- Holds twenty leads where they enter a control box, so that a tug doesn't reach their plugs.
- Datum: top face of a shelf behind the box, at the middle of the shelf's edge against the box; x along the box, y away from it.
- The shelf is 174 × 11 and 12 deep. It has half bores for the lower halves of the leads and Ø2.2 pilot holes at x 0, ±40, ±83, y 5.5.
- Leads run along y, 8 apart, from x −76 to 76, centred on the shelf's face. Eighteen are Ø3; the one at x −60 is Ø4.5 and the one at x 76 is Ø6.
- The box's lid comes down past the clamp at y 0 and must stay removable.
- Five a year, indoors.

One bar over all the leads needs five screws; separate clips would need twenty places for them. It is printed in PA12, since its row of unequal grooves would otherwise take three cutters.

The grooves are half bores, 0.3 smaller than their leads: 2.7, 4.2 and 5.7. With the shelf's halves they squeeze each sheath all round, whatever its size.

The bar is 8 high, which leaves 5 over the thickest lead. With screws no more than 43 apart, the middle leads are held as well as the outer ones. The three inner holes, Ø3.2, lie midway between two leads and keep 1 of wall on each side.

It is 174 long like the shelf but only 10.75 wide, so 0.25 stays free for the lid to slide past. The upper edges are chamfered by 0.5.

The part in FreeCAD (millimetres):

```python
"""Lead clamp. The origin is at the middle of the box, level with the shelf's top face; the brief's datum lies at y = 70 here."""

import FreeCAD as App
import Part
from FreeCAD import Vector

box_w = 140
lip_play = 0.25
notch_count = 20
notch_pitch = 8
notch_xs = [((notch_count - 1) / 2 - k) * notch_pitch for k in range(notch_count)]
notch_of = {"stop": 0, 2: 1, 3: 2, 4: 3, "coils": 4, 5: 16, "inlet": 17, 1: 18, 6: 19}  # the groove of each lead, counted from x 76; numbers are sensors, and the twelve coil leads start at 4
shelf_w = 11
clamp_l = 174
clamp_h = 8
clamp_grip = 0.3
clamp_screws = [(x, (box_w + shelf_w) / 2) for x in (-83, -40, 0, 40, 83)]
clamp_hole = 3.2
stop_d = 6
lead_d = 3
flex_d = 4.5
notch_ds = [{notch_of["stop"]: stop_d, notch_of["inlet"]: flex_d}.get(k, lead_d) for k in range(notch_count)]


def lead_grooves(z):
    """The bores, a little under the leads' size, that the shelf and the clamp share."""
    return [
        Part.makeCylinder((d - clamp_grip) / 2, shelf_w, Vector(x, box_w / 2, z), Vector(0, 1, 0))
        for x, d in zip(notch_xs, notch_ds)
    ]


bar = Part.makeBox(clamp_l, shelf_w - lip_play, clamp_h, Vector(-clamp_l / 2, box_w / 2 + lip_play, 0))
bar = bar.makeChamfer(0.5, [e for e in bar.Edges if e.CenterOfMass.z > clamp_h - 0.01])
holes = [Part.makeCylinder(clamp_hole / 2, clamp_h + 2, Vector(x, y, -1)) for x, y in clamp_screws]
bar = bar.cut(holes + lead_grooves(0))

result = bar
Part.show(result)
```
